We need 5.2 million small connections a year, 104 in each power module, to carry current from the top of a chip to a copper track beside it; ten at 0.75 mm pitch share an IGBT's 100 A, and eight share a diode's. Measured from the chip's centre and the top of the copper, the chip's aluminium face is 0.2 mm high, its edge lies up to 5.25 mm out, the copper under it ends by 5.75 mm, and the other track is free from 6.55 to 9.15 mm, while a plastic clip passes 4.27 mm above. The chip's edge and the copper under it can be at 1200 V to the connection, silicone gel fills the space, and the chips heat to 125 °C and cool again with every load.

Ten or eight connections to a chip mean 10 or 12.5 A each. Soft aluminium wire suits the chip's aluminium face, and is welded to chip and track by ultrasound, without solder.

The wire is 0.4 mm thick, which leaves 0.35 mm between neighbours at 0.75 mm pitch. Hot, the 9 mm between its feet has about 2.9 mΩ and makes 0.45 W at 12.5 A. Cooled through both ends, its middle runs 0.45 x 9 / (8 x 0.23 x 0.126) = 17 K warmer than they do.

One span of 7.8 mm serves every chip. It puts one 0.8 mm foot on the chip's centre, far from the live edge, and the other well inside the free track. Between them the wire climbs and falls at 45°, which keeps it 1 mm from an IGBT's edge and 0.8 mm from the copper under it. A flat wire would touch the chip's edge.

The arch also flexes as the wire grows more than the ceramic. Its top is 3.1 mm above the copper, 1.1 mm below the clip.

The part in build123d (millimetres):

```python
"""Bond wire."""

import math
from build123d import *

CHIP_T = 0.2
BOND_D = 0.4
BOND_SPAN = 7.8
LOOP_ANGLE, LOOP_R, BOND_FOOT, SQUASH = 45, 1, 0.8, 0.03


def loop_path(d, span):
    """A bond's corners, as (x, z): a foot on the chip at x = 0, an arch, and a foot on the track at x = span."""
    slope = math.tan(math.radians(LOOP_ANGLE))
    heel = BOND_FOOT / 2 + LOOP_R * math.tan(math.radians(LOOP_ANGLE / 2))
    low, crest = d / 2 - SQUASH, (span - CHIP_T / slope) / 2
    return [(-BOND_FOOT / 2, low + CHIP_T), (heel, low + CHIP_T), (crest, low + CHIP_T + (crest - heel) * slope),
            (span - heel, low), (span + BOND_FOOT / 2, low)]


d = BOND_D
span = BOND_SPAN

with BuildPart() as wire:
    with BuildLine(Plane.XZ) as middle:
        FilletPolyline(loop_path(d, span), radius=LOOP_R)
    with BuildSketch(Plane(middle.line @ 0, x_dir=(0, 0, 1), z_dir=middle.line % 0)):
        Circle(d / 2)
    sweep()

result = wire.part
```
